Two of these stop the tool yoke of an air cylinder from turning. They travel with the yoke and slide in the housing; 4,000 are needed a year. Heights are from the housing's front face, with the yoke retracted.

- Bush: 5.00 mm bore, from -0.3 to -15.7 mm, greased. It should be used over its whole length at every point of the 40 mm stroke, with about 0.05 mm of play.
- Below the bush: an open 5.8 mm hole down to -78 mm.
- Yoke: underside at +4.5 mm, with a 5.2 mm pocket whose floor is at +5.5 mm. An M3 screw comes through the floor and reaches 5 mm further.
- Side force from the yoke: up to 13 N, acting up to 8 mm above its underside.
- Dusty, sometimes damp halls.

At full stroke the rod's top is at +45.5 mm and its foot must still be below the bush. A length of 63 mm puts the foot at -17.5 mm, 1.8 mm past the bush's end. Retracted, it reaches -57.5 mm, well inside the open hole.

The material is 303 stainless, against damp and for easy tapping. Bar is sawn, both ends are turned, and the outside is ground centreless to 4.95 mm, which gives the 0.05 mm of play.

The yoke's force acts up to 52.8 mm above the bush: 13 x 52.8 / 11.9 = 58 MPa, so 5 mm is ample in bending. The M3 thread also needs that diameter, as it leaves about 1 mm of wall. It is 7 mm deep for the 5 mm of screw. A 0.5 mm chamfer on the foot finds the bush at assembly.

The model, in FreeCAD:

```python
"""Guide rod: z = 0 is its foot, 57.5 below the housing's front face when retracted; +z points to the yoke."""

import math
import FreeCAD as App
import Part
from FreeCAD import Vector

M3 = 3
PITCH = {M3: 0.5}
DRILL_ANGLE = 140
EDGE = 0.2  # broken edges and the mouths of threads
GUIDE = 5
GUIDE_PLAY = 0.05
GUIDE_D = GUIDE - GUIDE_PLAY
GUIDE_L = 63  # 17.5 stay in the body at full stroke
GUIDE_THREAD, GUIDE_DRILLED = 7, 8.5  # M3
GUIDE_NOSE = 0.5


def rims(shape, *circles):
    """The round edges of a piece that have one of these (diameter, z)."""
    return [edge for edge in shape.Edges if isinstance(edge.Curve, Part.Circle)
            and any(abs(2 * edge.Curve.Radius - d) < 1e-3 and abs(edge.Curve.Center.z - z) < 1e-3 for d, z in circles)]


def tapped_hole(thread, tapped, drilled, angle=DRILL_ANGLE):
    """The room of a blind tapped hole, from z = 0 downward, with its countersink and drill point."""
    core = thread - PITCH[thread]
    point = core / 2 / math.tan(math.radians(angle / 2))
    countersink = Part.makeCone(thread / 2, thread / 2 + EDGE, EDGE, Vector(0, 0, -EDGE))
    threaded = Part.makeCylinder(thread / 2, tapped - EDGE, Vector(0, 0, -tapped))
    bore = Part.makeCylinder(core / 2, drilled - tapped, Vector(0, 0, -drilled))
    tip = Part.makeCone(0, core / 2, point, Vector(0, 0, -drilled - point))
    return countersink.multiFuse([threaded, bore, tip]).removeSplitter()


rod = Part.makeCylinder(GUIDE_D / 2, GUIDE_L)
rod = rod.makeChamfer(GUIDE_NOSE, rims(rod, (GUIDE_D, 0)))
rod = rod.makeChamfer(EDGE, rims(rod, (GUIDE_D, GUIDE_L)))
rod = rod.cut(tapped_hole(M3, GUIDE_THREAD, GUIDE_DRILLED).translated(Vector(0, 0, GUIDE_L)))

result = rod
Part.show(result)
```
